One end of a glass slide on a microscope stage rests against this part, which also carries the sprung arm that presses the slide home. An M3 thumb screw fixes it on a 4.5 mm thick bar, with 1 mm of shift each way. From the screw hole, the bar's end is 9 mm outwards, its front face 6.5 mm forwards and a scale strip 5.5 mm backwards; a groove 8 mm wide and 1 mm deep runs out to the bar's end. The slide's long edge lies 9 mm forwards, on the plate under the bar, and ends 1 mm outwards. The arm pivots 12.8 mm forwards and 11 mm outwards on a 4 mm shoulder screw, its hub just below the level of the bar's top. Its heels need a stop face in line with the slide's edge, and its spring a rest 5 mm outwards of the pivot. The arm presses with about 0.5 N. Make 200 a year.

Slide edge, arm stop and spring rest can share one face, because all three lie 9 mm in front of the screw. So a single wall, 2.4 mm thick, runs along the front of the piece. It ends 17.5 mm outwards, 1.5 mm past the spring's leg, and 0.1 mm above the plate, low enough to meet the arm's heels.

The top is 3 mm thick, with a 7.9 mm key in the groove to stop it turning and a 3.4 mm wide slot for the shift. An ear of the same thickness reaches forwards to the pivot. Its underside is level with the bar's top, which leaves 4.5 mm over the plate for the arm's hub and spring. The 4 mm hole has 2 mm of metal round it.

Past the bar's end the wall has no support behind it, so a triangular web ties it to the top. The piece is milled from brass and finished black; the load is far too small to need steel.

The part in CadQuery (millimetres):

```python
"""Far finger."""

import cadquery as cq

BAR_X = 24
BAR_W = 16
BAR_L = 92
BAR_T = 4.5
FINGER_X = -1.5
FINGER_Y = 37
FINGER_T = 3
FINGER_GROOVE = 8
CLIP_AT = (9.7, 48)


def block(xs, ys, zs):
    spans = (xs, ys, zs)
    return cq.Workplane("XY").box(*(abs(b - a) for a, b in spans)).translate(tuple(sum(span) / 2 for span in spans))


def both(width):
    return -width / 2, width / 2


FINGER_FLOOR, FINGER_END, LEDGE_BACK = 0.1 - BAR_T, BAR_L / 2 - FINGER_Y, -BAR_W / 2 - FINGER_X - 0.1
LEDGE_X = LEDGE_BACK - 2.4  # the slide's long edge lies against it
CLIP_EAR = (CLIP_AT[0] - BAR_X - FINGER_X, CLIP_AT[1] - FINGER_Y)


def finger(side):
    """The origin is on the bar's top, under the thumb screw."""
    slot = cq.Workplane("XY").slot2D(2 + 3.4, 3.4, 90).extrude(FINGER_T, both=True)
    return (
        block((LEDGE_X, 5.2), (-side * 10, side * FINGER_END), (0, FINGER_T))
        .union(block(both(FINGER_GROOVE - 0.1), (-side * 4, side * FINGER_END), (-0.9, 0)))
        .union(block((LEDGE_X, LEDGE_BACK), (-side * 10, side * FINGER_END), (FINGER_FLOOR, 0)))
        .cut(slot)
    )


end = CLIP_EAR[1] + 6.5
web = (
    cq.Workplane("XY")
    .polyline([(LEDGE_BACK, FINGER_END), (LEDGE_BACK + 5, FINGER_END), (LEDGE_BACK, end)])
    .close()
    .extrude(FINGER_T)
)
ear = (
    cq.Workplane("XY")
    .center(*CLIP_EAR)
    .circle(4)
    .extrude(FINGER_T)
    .union(block((CLIP_EAR[0], LEDGE_BACK), (CLIP_EAR[1] - 4, CLIP_EAR[1] + 4), (0, FINGER_T)))
)
slider = (
    finger(1)
    .union(block((LEDGE_X, LEDGE_BACK), (FINGER_END, end), (FINGER_FLOOR, FINGER_T)))  # stops the sprung finger and bears its spring
    .union(web)
    .union(ear)
    .cut(cq.Workplane("XY").center(*CLIP_EAR).circle(4 / 2).extrude(FINGER_T))
)

result = slider
```
